Behind the vertical housing of a glue robot's head, a sheet hood encloses the lift motor and its plugs, and this part closes the hood from below and holds its lower end. Distances run rearward from the housing's back, sideways from the head's middle and upward from the top of the saddle it stands on: the saddle is 82 mm wide for the first 8 mm and 50 mm wide as far as 19 mm, with M4 threads at 10 mm, ±8 mm, and the carriage behind it lies flush with its top, 50 mm wide, as far as 27 mm; the hood's rear wall has its inner face at 70 mm and M3 screws at ±14 mm, height 3 mm, and the hood's side walls, 80 mm apart inside, start 6.3 mm up. The fixed beam passes 4 mm below, the motor's underside lies 25 mm up, and a cable chain fixed to the hood 99 mm back loads it with up to 10 N as the head travels; build rate 300 a year.

This is a shelf that overhangs its seat by 43 mm. Suppose it carried the whole chain load alone: 10 N × 72 mm = 720 N mm, and a plate 82 mm wide and 6 mm thick has a section modulus of 82 × 6² / 6 = 492 mm³, so the stress is 1.5 MPa. Strength asks for almost nothing.

The thickness comes from the hood's screws. They go into the rear edge, and an M3 thread in the middle of 6 mm leaves 1.5 mm of metal above and below. Thin sheet would need a folded flange there.

The plate is 70 × 82 mm, so it fills the space from the housing's back to the hood's rear wall at the housing's full width. Its underside is flat, which keeps all 4 mm to the beam. Two 4.5 mm holes take the saddle's screws. It is milled from 6061 and anodised.

The model, in build123d:

```python
"""Motor floor."""

import math
from build123d import *

FRONT = (1, 0, 0)
UP = (0, 0, 1)
BOTH = (-1, 1)
CUT = Mode.SUBTRACT
CLEAR = {3: 3.4, 4: 4.5, 5: 5.5, 6: 6.6, 8: 9}
Z_REAR = 146
Z_HALF = 41
HOOD_X = 76
FLOOR_T = 6
FLOOR_SCREWS = [(136, -8), (136, 8)]
HOOD_SCREW_Y = 14


def on(point, way=UP, x=None):
    """A place at a point, with its z along a way."""
    return Location(Plane(origin=point, x_dir=x, z_dir=way))


def oblong(x0, x1, y0, y1, r=0):
    return [(x0, y0, r), (x1, y0, r), (x1, y1, r), (x0, y1, r)]


def rod(points, way, d, length, mode=Mode.ADD):
    with Locations(*[on(p, way) for p in points]):
        Cylinder(d / 2, length, align=(Align.CENTER, Align.CENTER, Align.MIN), mode=mode)


def drill(points, way, d, depth):
    rod(points, way, d, depth, CUT)


def outline(corners):
    """A sketch through corners (x, y) or (x, y, radius)."""
    with BuildSketch() as shape:
        Polygon(*[c[:2] for c in corners], align=None)
        for r in sorted({c[2] for c in corners if len(c) > 2 and c[2]}):
            fillet([v for v in shape.vertices() if any(tuple(c[2:]) == (r,) and math.dist(c[:2], (v.X, v.Y)) < 1e-4 for c in corners)], r)
    return shape.sketch


def prism(plane, corners, length, voids=(), mode=Mode.ADD):
    with BuildSketch(plane) as section:
        add(outline(corners))
        for void in voids:
            add(outline(void), mode=CUT)
    extrude(section.sketch, amount=length, dir=plane.z_dir, mode=mode)


with BuildPart() as floor:
    prism(Plane.XY, oblong(HOOD_X - Z_REAR, 0, -Z_HALF, Z_HALF, 1), FLOOR_T)
    drill([(x - Z_REAR, y, 0) for x, y in FLOOR_SCREWS], UP, CLEAR[4], FLOOR_T)
    drill([(HOOD_X - Z_REAR, s * HOOD_SCREW_Y, FLOOR_T / 2) for s in BOTH], FRONT, 3, 9)

result = floor.part
```
